This part carries two leg joints on a motion platform's tube base. Positions are x, y in mm from the middle of the base.

It lies on four tubes, 50.8 wide with level tops. Their centre lines run at x = 305, at x = 660, at y = 974.6, and along a slanted line 870 from the point (-10, 0), square to a direction of 60°.

The joints stand at (556.3, 790.8) and (391.7, 885.8). Each has a body of 69.7 that passes down through the part and a flange of 120 on top, held by six M8 x 25 screws on a 98 circle, the first along x; the flange is 10 thick. A cable tie needs an M4 screw at (436.5, 773.4).

Each leg pushes with up to 8.1 kN, taken at its parked lean of 40° above level, on a pin 74 above the top face. Thirty a year, coated after welding.

Four tubes frame the two joints, so I bridge them with one flat S235 plate. Three of its edges lie on the tubes' centre lines, and the slanted edge reaches 10 mm past the middle of its tube. All four sides can be welded down.

The thickness comes from the screws. Past the 10 mm flange, 15 mm of each M8 is left, and 15.88 mm plate takes all of it in a through thread, with no nuts below. At peak a leg's level push is about 6.2 kN, which tips the joint with 6.2 x 74 = 459 N m. The most loaded screw then sees 2 x 459 / (6 x 0.049) = 3.1 kN.

The outline is cut and the two seats are bored to 70 mm, which leaves 0.3 mm of play round the bodies. A 0.8 mm chamfer on top guides them in. The tie's M4 thread is blind, 9 mm deep.

The part in CadQuery (millimetres):

```python
"""Rear foot plate. A foot plate or pad, with two seats for swivels; z = 0 on its underside."""

import math
import cadquery as cq

TUBE_W = 50.8
FRAME_W = 2000
RAIL_AT = (FRAME_W - TUBE_W) / 2
BASE_RIBS_X = (-335, 305, 660)
FOOT_RIB_R = 870
PLATE_T, PLATE_LAP = 15.88, 10  # this plate's slanted edge reaches PLATE_LAP past the middle of its tube; its other edges end on the middle of theirs
CENTRE_X = -10
PAIR_ANGLES, FOOT_R, PAIR_GAP = (60, 180, 300), 968, 190
FLANGE_PCD = 98
FLANGE_SCREWS = 6
SWIVEL_D = 70
LEAD_IN = 0.8
TIE_SCREW_AT = 10
TIE_TAP, TIE_DRILL, FOOT_TIE_R = 9, 11, FOOT_R - 85
THREADS = {3: (0.5, 3.4, 2.5), 4: (0.7, 4.5, 3.3), 5: (0.8, 5.5, 4.2), 6: (1, 6.6, 5), 8: (1.25, 9, 6.8)}


def polar(radius, angles):
    return [(radius * math.cos(math.radians(a)), radius * math.sin(math.radians(a))) for a in angles]


def in_pair(angle, radius, across):
    """A point by the direction of a joint pair, its distance from the machine's centre, and its offset across."""
    c, s = math.cos(math.radians(angle)), math.sin(math.radians(angle))
    return CENTRE_X + radius * c - across * s, radius * s + across * c


FLANGE_HOLES = polar(FLANGE_PCD / 2, range(0, 360, 360 // FLANGE_SCREWS))
SLANT = 90 - PAIR_ANGLES[0]


def slant_y(x, radius):
    """The y at which a line across the rear right pair, so far from the centre, passes x."""
    return (radius - (x - CENTRE_X) * math.sin(math.radians(SLANT))) / math.cos(math.radians(SLANT))


outline = [*((x, slant_y(x, FOOT_RIB_R - PLATE_LAP)) for x in BASE_RIBS_X[1:]), (BASE_RIBS_X[2], RAIL_AT), (BASE_RIBS_X[1], RAIL_AT)]
seats = [in_pair(PAIR_ANGLES[0], FOOT_R, hand * PAIR_GAP / 2) for hand in (-1, 1)]
screws = [(x + dx, y + dy) for x, y in seats for dx, dy in FLANGE_HOLES]
tie_screw = in_pair(PAIR_ANGLES[0], FOOT_TIE_R + TIE_SCREW_AT, 0)

plate = (
    cq.Workplane("XY")
    .polyline(outline)
    .close()
    .extrude(PLATE_T)
    .faces(">Z")
    .workplane(origin=(0, 0, 0))
    .pushPoints(seats)
    .hole(SWIVEL_D)
    .faces(">Z")
    .edges("%CIRCLE")
    .chamfer(LEAD_IN)
    .faces(">Z")
    .workplane(origin=(0, 0, 0))
    .pushPoints(screws)
    .hole(8)
)

# The blind M4 thread for a cable tie's screw.
result = (
    plate.faces(">Z")
    .workplane(origin=(0, 0, 0))
    .pushPoints([tie_screw])
    .hole(4, TIE_TAP)
    .faces(">Z")
    .workplane(origin=(0, 0, 0))
    .pushPoints([tie_screw])
    .hole(THREADS[4][2], TIE_DRILL)
)
```
